This plate closes the tail of a driverless vehicle and carries its two rear safety scanners. Positions are from the centreline, the floor and the vehicle's rearmost line.
- It is fixed for good to two steel box beams, 100 wide and 105 to 355 high, centred 380 either side. On their axes they end 71 ahead of the rearmost line, cut back 16° toward the flanks.
- Each scanner sits on a carrier 200 wide and 140 high, held by two M8 screws 170 apart on a level line, 230 high. The seat's centre is 518 out and 161 forward, facing 45° outward.
- A scanner weighs 2.3 kg, and its scan centre stands 106 off the seat. The two fields must meet close behind the tail.
- The back of the seats can't be reached once the vehicle is built.
- The floor must stay clear by 30, and a housing begins at 357.
- 20 a year.

The scanners have to see past the tail, so its shape follows their lines of sight. A straight back out to the scanners would hide a strip about 250 mm deep behind the vehicle. I keep only the middle 300 mm straight and sweep the sides forward at 16°, which also suits the beams' ends. The blind strip shrinks to about 30 mm.

From 440 mm out, a 220 mm wing turns to 45° and becomes the scanner's seat. One laser-cut sheet with four bends does all this, with no joints to align.

It is 5 mm S355, bent to a 10 mm inner radius. That thickness suits M8 blind rivet nuts, which need no access from behind. Their holes are 11 mm, countersunk to 14 so that the carriers lie flat. The plate is 320 mm high, from 35 above the floor to the beams' tops, so it closes the beams' open ends as well.

The part in FreeCAD (millimetres):

```python
"""Tail plate."""

import math
import FreeCAD as App
import Part
from FreeCAD import Vector

RIVET_NUT = {6: (9, 12, 13), 8: (11, 14, 16)}  # hole, countersunk head, length as set
BEAM_H = 250
BEAM_LOW = 105
BEAM_TOP, BEAM_Z = BEAM_LOW + BEAM_H, BEAM_LOW + BEAM_H / 2
BAR_LOW = 35
TAIL_T, TAIL_R, TAIL_CROWN, TAIL_KNEE_X, TAIL_WING = 5, 10, 150, 440, 220  # the sides sweep forward, so that the rear scanners see all but a strip about 30 deep behind the tail
TAIL_SPLAY = 16
WING_SPLAY = 45
REAR_SCANNER_SCREWS = [(-85, 0), (85, 0)]
Y = Vector(0, 1, 0)


def tan(degrees):
    return math.tan(math.radians(degrees))


def direction(angle):
    """Runs outward along a sheet that rises at this angle."""
    a = math.radians(angle)
    return Vector(math.cos(a), 0, math.sin(a))


def normal(angle):
    """Points from the outer face of that sheet to its inner face."""
    return direction(angle + 90)


def sunk_hole(shape, point, axis, d, mouth, depth):
    sink = Part.makeCone(mouth / 2, d / 2, (mouth - d) / 2, point, axis)
    return shape.cut(Part.makeCylinder(d / 2, depth, point, axis)).cut(sink)


def rivet_hole(shape, point, axis, thread, depth):
    hole, head, _ = RIVET_NUT[thread]
    return sunk_hole(shape, point, axis, hole, head, depth)


def bend(corner, start, end, r):
    """Three points of the arc of radius r, in the bend whose outer faces meet at the corner."""
    outer = TAIL_R + TAIL_T
    centre = corner - direction(start) * (outer * tan((end - start) / 2)) + normal(start) * outer
    return [centre - normal(a) * r for a in (start, (start + end) / 2, end)]


def make_tail_plate():
    """It lies on its crown: y runs up from its middle, z forward."""
    high = BEAM_TOP - BAR_LOW
    middle = Vector(0, -high / 2, 0)
    crown = Vector(TAIL_CROWN, -high / 2, 0)
    knee = Vector(TAIL_KNEE_X, -high / 2, (TAIL_KNEE_X - TAIL_CROWN) * tan(TAIL_SPLAY))
    tip = knee + direction(WING_SPLAY) * TAIL_WING
    middle_in = middle + normal(0) * TAIL_T
    tip_in = tip + normal(WING_SPLAY) * TAIL_T

    first = bend(crown, 0, TAIL_SPLAY, TAIL_R + TAIL_T)
    second = bend(knee, TAIL_SPLAY, WING_SPLAY, TAIL_R + TAIL_T)
    first_in = bend(crown, 0, TAIL_SPLAY, TAIL_R)
    second_in = bend(knee, TAIL_SPLAY, WING_SPLAY, TAIL_R)
    outline = [
        Part.LineSegment(middle, first[0]),
        Part.Arc(*first),
        Part.LineSegment(first[2], second[0]),
        Part.Arc(*second),
        Part.LineSegment(second[2], tip),
        Part.LineSegment(tip, tip_in),
        Part.LineSegment(tip_in, second_in[2]),
        Part.Arc(*reversed(second_in)),
        Part.LineSegment(second_in[0], first_in[2]),
        Part.Arc(*reversed(first_in)),
        Part.LineSegment(first_in[0], middle_in),
        Part.LineSegment(middle_in, middle),
    ]
    profile = Part.Face(Part.Wire([curve.toShape() for curve in outline]))
    half = profile.extrude(Y * high)

    seat = knee + direction(WING_SPLAY) * (TAIL_WING / 2) + Y * (BEAM_Z - BAR_LOW)
    for u, v in REAR_SCANNER_SCREWS:
        point = seat + direction(WING_SPLAY) * u + Y * v
        half = rivet_hole(half, point, normal(WING_SPLAY), 8, TAIL_T)

    return half.fuse(half.mirror(Vector(0, 0, 0), Vector(1, 0, 0))).removeSplitter()


result = make_tail_plate()
Part.show(result)
```
